A generator's breaker sits in a folded steel box, 510 mm wide and 500 mm high outside, with 2 mm walls and an open front. This part borders the opening and gives a removable cover something to screw to. From the middle of the opening, the cover's eight M6 screws are at 243 mm left and right and 238 mm up and down: one at each corner and one halfway along each side. The breaker comes ready wired on a plate of 440 x 385 mm, which must pass through the front. Nuts can't be held from behind once the box is closed. One frame goes in each of 300 sets a year.

The border has to be wide enough for the screws and narrow enough for the wired plate. I make it 24 mm wide all round, which leaves an opening of 462 x 452 mm. The plate passes with 22 mm to spare in width.

The screw lines then run along the middle of the border, 12 mm from each edge. Eight 8.7 mm holes take pressed-in M6 nuts, so the cover can be fitted from the front alone.

It is a flat ring laser-cut from 3 mm DC01, with no folds, and is welded to the box. Flanges folded from the box's own walls would need notched corners on the face where the cover lies. The opening's corners have a 6 mm radius.

The part in build123d (millimetres):

```python
"""Breaker box frame."""

from functools import cache
from build123d import *

CLINCH = {5: (6.4, 8.7, 2), 6: (8.7, 11, 4)}  # hole, body across, high
CABINET_W = 510
FRAME_T = 3
FRAME_W = 24
POWER_H = 500
COVER_SCREWS = [(u, v) for u in (-243, 0, 243) for v in (-238, 0, 238) if u or v]
ADD = Mode.ADD
CUT = Mode.SUBTRACT
Z = Vector(0, 0, 1)


def outline(corners):
    """A polygon; a third number rounds that corner."""
    with BuildSketch() as sketch:
        Polygon(*[c[:2] for c in corners], align=None)
        for u, v, r in (c for c in corners if len(c) > 2):
            fillet(sketch.vertices().sort_by_distance((u, v, 0))[0], r)
    return sketch.sketch


def panes(w, h, r=0, at=((0, 0),)):
    """Rectangles, with corners of radius r, about the points at."""
    with BuildSketch() as one:
        RectangleRounded(w, h, r) if r else Rectangle(w, h)
    return Sketch([Pos(*p) * one.sketch.face() for p in at])


def shaped(section):
    return outline(section) if isinstance(section, list) else section


def along_z(section, z0, z1, mode=ADD):
    """Extrudes a section drawn in (x, y)."""
    extrude(Plane.XY.offset(z0) * shaped(section), z1 - z0, dir=Z, mode=mode)


def bosses(d, places, way, length, mode=ADD):
    add([Solid.make_cylinder(d / 2, length, Plane(p, z_dir=way)) for p in places], mode=mode)


def holes(d, places, way, depth):
    bosses(d, places, way, depth, CUT)


def on_z(z, spots):
    return [(x, y, z) for x, y in spots]


def frame(height):
    along_z(panes(CABINET_W, height, 2), 0, FRAME_T)
    along_z(panes(CABINET_W - 2 * FRAME_W, height - 2 * FRAME_W, 6), 0, FRAME_T, CUT)


@cache
def make_power_frame():
    with BuildPart() as part:
        frame(POWER_H)
        holes(CLINCH[6][0], on_z(0, COVER_SCREWS), Z, FRAME_T)
    return part.part


result = make_power_frame()
```
